Eight stator coils have to be joined into two phases and led to four 2.4 mm leads by one board, of which 30,000 are built a year. With the motor's axis as datum, the lead exit on +y and z pointing away from the stack, bare 1.0 mm coil ends come up at (28.5, 5.9) and (36.6, −10.5), and again every 45°. Posts with Ø2 pins stand at a radius of 38.9 mm, at 22.5°, 157.5°, 247.5° and 292.5°. The room is a ring between a Ø52 bearing boss and an octagonal wall 78.5 mm across its flats, and 1.8 mm is free for the board's thickness. From the board, which lies 8 mm from the stack, the leads run out through a grommet in the +y wall, centred 7.7 mm from the stack. Each phase takes every second coil, four in series with alternate ones reversed, and carries 6 A. A 50 N pull on the leads must not reach their soldered ends.

FR4 stands soldering and holds sixteen wires in place at once. A 1.6 mm sheet fits the height and is routed to an octagon 76.8 mm across its flats with a Ø53.8 bore, which clears wall and boss by about 0.9 mm.

Each coil end has a 1.4 mm hole. The four lead holes lie on a Ø58 circle at ±22.5°, 157.5° and 202.5°, midway between poles, where no coil end comes up. Four 2.2 mm holes drop over the pins. They sit in the octagon's corners, where the board is widest.

For the pull there are two pairs of 1.2 mm holes, at 67.5° and 112.5°. Cord through each pair ties two leads flat to the board before they leave it, so the solder isn't the first thing to be loaded. On the +y side a notch 15 mm wide lets the leads dip through the board's plane to the grommet.

Bare FR4 would join nothing, so the holes for coil ends and leads are plated, and tracks 2 mm wide in 70 µm copper link them, with one phase on each face so that the two never cross. That is 0.14 mm² of copper, which 6 A warms by about 10 K. Between the inner and the outer holes 5.8 mm is free, where two tracks lie side by side with gaps of 0.6 mm. Solder resist covers them, since leads lie on one face and the coils are close under the other. The board's 1.6 mm is ordered as the thickness over its copper, so the solid shows only the outline and the holes, and the program lists what each track joins.

The model, in FreeCAD:

```python
"""Connection board. The origin lies on the motor's axis, in the face towards the stack and 8 mm from it; z runs away from the stack."""

import FreeCAD as App
import Part
from FreeCAD import Vector
from math import cos, radians, sin, tan

POLES = 8
YOKE = 37.5
STEM = 10
LINER_T, LINER_PLAY = 0.35, 0.02
POST_CIRCLE = 77.8
POST_ANGLES = (22.5, 157.5, 247.5, 292.5)
WIRE_PITCH, LAYERS, LAYER_PLACES = 1.15, 4, 7
BOARD, BOARD_R, BOARD_BORE, BOARD_T = 38.4, 4, 53.8, 1.6
BOARD_NOTCH = (15, 30.2, 4.5)  # width, radius of its floor, and the corner that is left for a track
PIN_HOLE = 2.2
TAIL_HOLE = 1.4
PAD_HOLE = 1.4
PAD_CIRCLE, LEAD_PADS = 58, {"red": -22.5, "yellow": 22.5, "green": 202.5, "blue": 157.5}  # each over a slot's mouth
LACING_HOLE = 1.2
LACING_AT = (29.9, 36.9)
LACING_ANGLES = (67.5, 112.5)
POLE_ANGLE = 360 / POLES
INSULATION = LINER_PLAY + LINER_T


def turned(x, y, angle):
    """The point (x, y) turned about the motor's axis."""
    a = radians(angle)
    return x * cos(a) - y * sin(a), x * sin(a) + y * cos(a)


def rounded(corners):
    """A face through corners (x, y, radius)."""
    points = [Vector(x, y, 0) for x, y, _ in corners]
    arcs = []
    for i, (x, y, radius) in enumerate(corners):
        point = points[i]
        back = (points[i - 1] - point).normalize()
        ahead = (points[(i + 1) % len(points)] - point).normalize()
        half_angle = back.getAngle(ahead) / 2
        length = radius / tan(half_angle)
        middle = point + (back + ahead).normalize() * (radius / sin(half_angle) - radius)
        arcs.append((point + back * length, middle, point + ahead * length))
    edges = []
    for i, arc in enumerate(arcs):
        edges.append(Part.LineSegment(arcs[i - 1][2], arc[0]).toShape())
        edges.append(Part.Arc(*arc).toShape())
    return Part.Face(Part.Wire(edges))


def octagon(apothem, radius):
    """Corners of an octagon with a flat behind each pole."""
    return [(*turned(apothem, apothem * tan(radians(POLE_ANGLE / 2)), POLE_ANGLE * k), radius) for k in range(POLES)]


def wire_spot(place, flank, layer):
    """Where a wire lies beside the pole on +x. Places count from the shoe out to the yoke, and layers from the stem."""
    return (YOKE - INSULATION - (LAYER_PLACES - place + 0.5) * WIRE_PITCH, flank * (STEM / 2 + INSULATION + (layer + 0.5) * WIRE_PITCH))


COIL_START, COIL_FINISH = wire_spot(0, 1, 0), wire_spot(LAYER_PLACES, -1, LAYERS)
POSTS = [turned(POST_CIRCLE / 2, 0, angle) for angle in POST_ANGLES]


def board_corners():
    """The board's outline, with a notch through which the leads rise."""
    half, (floor, corner) = BOARD_NOTCH[0] / 2, BOARD_NOTCH[1:]
    outline = octagon(BOARD, BOARD_R)
    return outline[:2] + [(half, BOARD, 0.5), (half, floor, 1), (corner - half, floor, 1), (-half, floor + corner + 0.5, 1), (-half, BOARD, 0.5)] + outline[2:]


def holes(spots, diameter):
    """Cutters for holes through the board."""
    return [Part.makeCylinder(diameter / 2, BOARD_T + 2, Vector(x, y, -1)) for x, y in spots]


# Copper 0.07 thick lies on both faces, within BOARD_T and under solder resist, and isn't modelled. Coil and lead holes are plated.
# Coils count from +x in steps of POLE_ANGLE; S is a coil's start (inner hole) and F its finish (outer hole).
# Face away from the stack: red-S1, F1-F3, S3-S5, F5-F7, S7-green. Face towards it: yellow-S2, F2-F8, S8-S6, F6-F4, S4-blue.
# Tracks are 2 wide and go the short way round, between S holes and leads at a radius of 32.1, and between F holes at 34.7.
board = rounded(board_corners()).extrude(Vector(0, 0, BOARD_T))
cutters = holes([(0, 0)], BOARD_BORE)
cutters += holes([turned(*tail, POLE_ANGLE * k) for k in range(POLES) for tail in (COIL_START, COIL_FINISH)], TAIL_HOLE)
cutters += holes([turned(PAD_CIRCLE / 2, 0, angle) for angle in LEAD_PADS.values()], PAD_HOLE)
cutters += holes(POSTS, PIN_HOLE)
cutters += holes([turned(radius, 0, angle) for angle in LACING_ANGLES for radius in LACING_AT], LACING_HOLE)

result = board.cut(cutters)
Part.show(result)
```
